Driven at 1,450 rpm with 3.6 N·m, this rotor works the first stage of a vacuum pump in a bore 64 mm wide and 50 mm long, centred 4 mm below its axis, and carries two opposed vanes, 5.92 thick, 19.5 deep and 49.86 long, with two 3.8 mm springs between them, 12.5 and 37.5 mm from the stage's rear face, the datum. Behind the datum lie a lip seal (0.2 to 6.2 mm), a bush (6.4 to 16.4), another lip seal (21.5 to 28.5), all for a 15 mm shaft, and a coupling hub with 12 mm bore and 4 mm key (34 to 59). In front, a 15 mm bush starts at 50.5 mm, and inside it the next shaft starts at 61.3 mm, with a slot 6 wide and 6 deep that this one must turn; oil is at 70 °C, and 4,000 are needed yearly.

One piece of C45 steel does all this: turned, slotted, hardened where the seals run, and ground between two centre holes so that drum and journals share one axis.

The drum is 55.92 mm across, which leaves 0.04 mm at the top of the bore, and 49.94 long, with 0.03 mm at each end. The journals are 14.97 mm, 0.03 less than their bushes.

The vane slots are 6 mm wide and end 8 mm from the axis. That leaves the journals, 7.5 mm in radius, uncut, and 0.5 mm behind a vane pushed right in. Two 4 mm cross holes join the slots, so each spring presses on both vanes.

At the drive end the torque puts 3,600 / 6 = 600 N on the key, about 17 MPa on the keyway's side. A 25° cone leads the seal lips from 12 mm up to the journal. The front end is a tongue 5.92 thick and 6 long, which fits the next shaft's slot endwise.

The model, in build123d:

```python
"""First rotor."""

from collections import namedtuple
from math import radians, tan
from build123d import *

Holes = namedtuple("Holes", "kind d depth points level out pitch", defaults=("+Z", 0))
Groove = namedtuple("Groove", "width depth start end level out", defaults=("+Z",))
Band = namedtuple("Band", "corners level out")  # an O-ring's groove round clockwise (x, y, radius) corners
WAYS = {"+X": (1, 0, 0), "-X": (-1, 0, 0), "+Y": (0, 1, 0), "-Y": (0, -1, 0), "+Z": (0, 0, 1), "-Z": (0, 0, -1)}
COARSE = {4: 0.7, 5: 0.8, 6: 1, 8: 1.25}
UP, DOWN = (Align.CENTER, Align.CENTER, Align.MIN), (Align.CENTER, Align.CENTER, Align.MAX)
CUT = Mode.SUBTRACT
RING_W = 2.5
RING_DEPTH = 1.5
SEAT_LEAD, SEAT_ANGLE, SHAFT_ANGLE = 0.8, 30, 25  # lead-ins for seals and bushes
BORE = 64
ROTOR_D = 55.92
JOURNAL = 14.97
END_PLAY = 0.03
INNER_T = 17
FIRST_L = 50
FIRST_Z = INNER_T
SLOT_W = 6
SLOT_ROOT = 8
VANE_T = 5.92
SPRING_HOLE = 4
TONGUE_Z, TONGUE_L, CENTRE_HOLE = 11, 6, 3
DRIVE_D, KEY_W, KEY_L, KEY_FLOOR = 12, 4, 20, 3.5
HOUSING_L = 72
FLANGE_L = 26
MOTOR_Z = -HOUSING_L - FLANGE_L
MOTOR_SHAFT_L = 40
HUB_L = 25
JAW_GAP = 16
MOTOR_HUB_Z = MOTOR_Z + MOTOR_SHAFT_L - HUB_L
PUMP_HUB_Z = MOTOR_HUB_Z + 2 * HUB_L + JAW_GAP
KEY_Z = PUMP_HUB_Z - HUB_L / 2


def spot(point, level, out):
    """A point of a face, in space."""
    k = "XYZ".index(out[1])
    return Vector(*point[:k], level, *point[k:])


def pilot(h):
    """Diameter and depth of the hole that is drilled first."""
    pitch = h.pitch or COARSE.get(h.d, 0)
    return {"tap": (round(h.d - pitch, 2), h.depth + 2 * pitch), "ream": (h.d - 0.2, h.depth + 1)}.get(h.kind, (h.d, h.depth))


def machine(cuts):
    """Cuts holes and grooves into the part that is being built."""
    for c in cuts:
        if isinstance(c, Band):
            add(Pos(0, 0, c.level) * swept(c.corners, Face.make_rect(2 * RING_DEPTH, RING_W)), mode=CUT)
            continue
        if isinstance(c, Groove):
            a, b = Vector(c.start), Vector(c.end)
            with BuildSketch(Plane.XY.offset(c.level)) as slot:
                SlotCenterPoint((a + b) / 2, b, c.width)
            extrude(slot.sketch, -c.depth * WAYS[c.out][2], mode=CUT)
            continue
        with Locations(*[Plane(spot(p, c.level, c.out), z_dir=WAYS[c.out]) for p in c.points]):
            if c.kind == "ring":
                add(Pos(0, 0, -c.depth) * ring(c.d - 2 * RING_W, c.d, c.depth), mode=CUT)
            else:
                for d, depth in {(c.d, c.depth), pilot(c)}:
                    Cylinder(d / 2, depth, align=DOWN, mode=CUT)
            if c.kind == "seat":
                Cone(c.d / 2, c.d / 2 + SEAT_LEAD * tan(radians(SEAT_ANGLE)), SEAT_LEAD, align=DOWN, mode=CUT)


def cornered(corners):
    """A face within clockwise (x, y, radius) corners."""
    with BuildSketch() as s:
        Polygon(*[c[:2] for c in corners[::-1]], align=None)
        for x, y, r in corners:
            fillet(s.vertices().sort_by_distance((x, y, 0))[0], r)
    return s.sketch


def swept(corners, section):
    """A section led once round an outline."""
    path = cornered(corners).wire()
    with BuildPart() as p:
        sweep(Plane(path @ 0, (0, 0, 1), path % 0) * section, path)
    return p.part


def turned(profile):
    """Revolves (radius, z) points about z, into the part that is being built."""
    with BuildSketch(Plane.XZ) as s:
        Polygon(*profile, align=None)
    revolve(s.sketch.faces(), Axis.Z)


def lead_in(d):
    """The length of the cone that leads a seal's lip from diameter d onto a journal."""
    return (JOURNAL - d) / 2 / tan(radians(SHAFT_ANGLE))


def drum(length):
    return [(JOURNAL, END_PLAY), (ROTOR_D, END_PLAY), (ROTOR_D, length - END_PLAY), (JOURNAL, length - END_PLAY)]


DRIVE_Z = PUMP_HUB_Z - FIRST_Z
FIRST_ROTOR = [(DRIVE_D, DRIVE_Z - HUB_L), (DRIVE_D, DRIVE_Z), (JOURNAL, DRIVE_Z + lead_in(DRIVE_D)), *drum(FIRST_L), (JOURNAL, FIRST_L + TONGUE_Z + TONGUE_L)]


def spring_places(length):
    return length / 4, 3 * length / 4


def rotor(steps, length):
    """The slotted drum with its journals, into the part that is being built."""
    turned([(0, steps[0][1]), *[(d / 2, z) for d, z in steps], (0, steps[-1][1])])
    with PolarLocations(SLOT_ROOT + BORE / 4, 2):
        Box(BORE / 2, SLOT_W, length, align=UP, mode=CUT)
    machine([Holes("drill", SPRING_HOLE, 2 * SLOT_ROOT, [(0, z) for z in spring_places(length)], SLOT_ROOT, "+X")])


def ring(bore, outside, length):
    with BuildPart() as p:
        Cylinder(outside / 2, length, align=UP)
        Hole(bore / 2)
    return p.part


with BuildPart() as p:
    rotor(FIRST_ROTOR, FIRST_L)
    chamfer(p.edges().group_by(Axis.Z)[0] + p.edges().group_by(Axis.Z)[-1], 0.5)
    with Locations((0, 0, FIRST_L + TONGUE_Z)), GridLocations(1, VANE_T + 10, 1, 2):
        Box(20, 10, TONGUE_L, align=UP, mode=CUT)  # the tongue drives the second rotor
    with BuildSketch(Plane.XZ.offset(-KEY_FLOOR)), Locations((0, KEY_Z - FIRST_Z)):
        SlotOverall(KEY_L, KEY_W, rotation=90)  # DIN 6885 keyway
    extrude(amount=-KEY_W, mode=CUT)
    with Locations(Pos(0, 0, FIRST_ROTOR[0][1]), Pos(0, 0, FIRST_ROTOR[-1][1]) * Rot(180, 0, 0)):
        Cone(CENTRE_HOLE * tan(radians(30)), 0, CENTRE_HOLE, align=UP, mode=CUT)

result = p.part
```
